This plate closes the clamp over four quadcopter arms and is the floor for the electronics. Yearly need: 1,500.

From the frame's centre, x towards the tail:
- Arms below, at 51.5° to the centre line. M3 screws pass at (±20, ±25) into posts above.
- Bought M2 broaching nuts at (±10, ±10), for a 3 mm hole, with a 5 mm flange on top and a 1.9 mm shank that must not reach the arm.
- Control board: M2 holes at (±12.75, ±12.75).
- Video transmitter centred on x = 40: M2 on both 20 × 20 and 25.5 × 25.5 mm.
- Rear post: M3 at (65, 0).
- A tilting camera needs the space ahead of x = -28 free.

Each arm lifts with up to 36 N near its M3 screw. Loose wires will touch the plate, so it must insulate. Keep it light and cheap.

The nuts' 1.9 mm shanks set the least thickness: a 2 mm plate hides them and leaves the arm a flat face. Phenolic laminate insulates and is cheap. It is drilled and routed in one set-up.

The plate runs from the front arm screws to the rear post and stops at x = -24.2, clear of the camera. Ears follow the arms outward, so the 36 N lift is taken beside each M3 screw. Behind the arms the plate narrows to a waist between the transmitter's front and rear holes, then widens to 32 mm round the rear ones.

Triangular and six-sided windows lighten the tail and leave a 3.6 mm rib down the middle. Inside radii are at least 0.8 mm for the cutter.

The tightest spot is between a 3 mm nut hole and the neighbouring 2.2 mm board hole: 3.89 - 1.5 - 1.1 = 1.29 mm. Both positions are fixed by the boards, so that web stays thin.

The part in CadQuery (millimetres):

```python
"""Middle plate."""

import cadquery as cq

PLATE = 2  # thickness
M2_CLEAR, M3_CLEAR = 2.2, 3.2  # ISO 273, fine
SMALL_BOARD, LARGE_BOARD = 20, 25.5  # standard 20 x 20 and 25.5 x 25.5 board patterns, M2
VIDEO_X = 40  # centre of the video transmitter's bay
POST_SPAN = (40, 50)
TAIL_X = 65
NUT_HOLE = 3
QUADRANTS = [(1, 1), (-1, 1), (-1, -1), (1, -1)]


def pattern(span_x, span_y, centre_x=0):
    """The four corners of a rectangle on the centre line."""
    return [(centre_x + sx * span_x / 2, sy * span_y / 2) for sx, sy in QUADRANTS]


def across(corners):
    """The same corners on the other side of the centre line, in the same sense."""
    return [(x, -y, r) for x, y, r in reversed(corners)]


def ahead(corners):
    """The same corners mirrored from tail to nose, in the same sense."""
    return [(-x, y, r) for x, y, r in reversed(corners)]


def whole(half):
    """A symmetric outline from one half."""
    return half + across(half)


def pair(corners):
    return [corners, across(corners)]


POSTS = pattern(*POST_SPAN)
NUTS = pattern(SMALL_BOARD, SMALL_BOARD)
BOARD_HOLES = pattern(LARGE_BOARD, LARGE_BOARD)
VIDEO_HOLES = pattern(SMALL_BOARD, SMALL_BOARD, VIDEO_X) + pattern(LARGE_BOARD, LARGE_BOARD, VIDEO_X)
TAIL_POST = (TAIL_X, 0)
WINDOW_R = 0.8  # the least inside radius
TAIL_R = 4.1
SIDE_Y, WAIST_Y = 19.8, 13.1
LOW_EAR = [(24.2, 26.8, 0.8), (21.2, 29.1, 0.8), (16, 29.1, 3.3), (16, 25.3, 1.1), (11.7, SIDE_Y, 2)]
TAIL = [(TAIL_X + TAIL_R, TAIL_R, 4), (61.5, TAIL_R, 6), (57, 8.6, 6), (56.8, 16, 2.5), (50.8, 16, 2), (48.3, WAIST_Y, 2),
        (33, WAIST_Y, 22), (24.2, 17.2, 7)]
OPEN_END = [(18.6, 18.2, 3), (20.7, 20.9, 1.1), (24.2, 21.2, 3)]  # where the plate ends between the two front arms
MIDDLE_OUTLINE = whole(TAIL + LOW_EAR + ahead(OPEN_END + LOW_EAR))
CENTRE_WINDOW = whole([(6, 6, 2.5), (-6, 6, 2.5)])
SIDE_WINDOW = [(5.2, 9.7, 2), (8.6, 17, 2), (-8.6, 17, 2), (-5.2, 9.7, 2)]
INNER_SLOT = whole([(10.9, 6, 1.1), (8.5, 6, 1.1)])
OUTER_SLOT = whole([(16, 11.4, WINDOW_R), (13.3, 7.6, 1.5)])
CENTRE_BAY = [CENTRE_WINDOW, *pair(SIDE_WINDOW), INNER_SLOT, ahead(INNER_SLOT), OUTER_SLOT, ahead(OUTER_SLOT)]
SPINE = 1.8  # half the width of the rib along the centre line
MIDDLE_WINDOWS = CENTRE_BAY + [
    *pair([(18.3, SPINE, WINDOW_R), (30.4, SPINE, WINDOW_R), (18.3, 14.6, WINDOW_R)]),
    *pair([(33.4, SPINE, 1), (46.4, SPINE, 1), (49.3, 4.9, 1), (44.8, 9.8, 1), (35.1, 9.8, 1), (30.6, 4.9, 1)]),
    *pair([(49.4, SPINE, WINDOW_R), (59.6, SPINE, WINDOW_R), (54.5, 7.8, WINDOW_R)])]


def outline(corners):
    """A sketch through corners (x, y, radius)."""
    sketch = cq.Sketch().polygon([(x, y) for x, y, _ in corners + corners[:1]])
    for x, y, radius in corners:
        sketch = sketch.reset().vertices(cq.selectors.NearestToPointSelector((x, y, 0))).fillet(radius)
    return sketch.reset()


def outlines(shapes):
    return [outline(corners) for corners in shapes]


windows = cq.Workplane("XY").placeSketch(*outlines(MIDDLE_WINDOWS)).extrude(PLATE)
plate = cq.Workplane("XY").placeSketch(outline(MIDDLE_OUTLINE)).extrude(PLATE).cut(windows)

result = (
    plate.faces(">Z")
    .workplane(origin=(0, 0, 0))
    .pushPoints([*POSTS, TAIL_POST])
    .hole(M3_CLEAR)
    .pushPoints(NUTS)
    .hole(NUT_HOLE)
    .pushPoints(BOARD_HOLES + VIDEO_HOLES)
    .hole(M2_CLEAR)
)
```
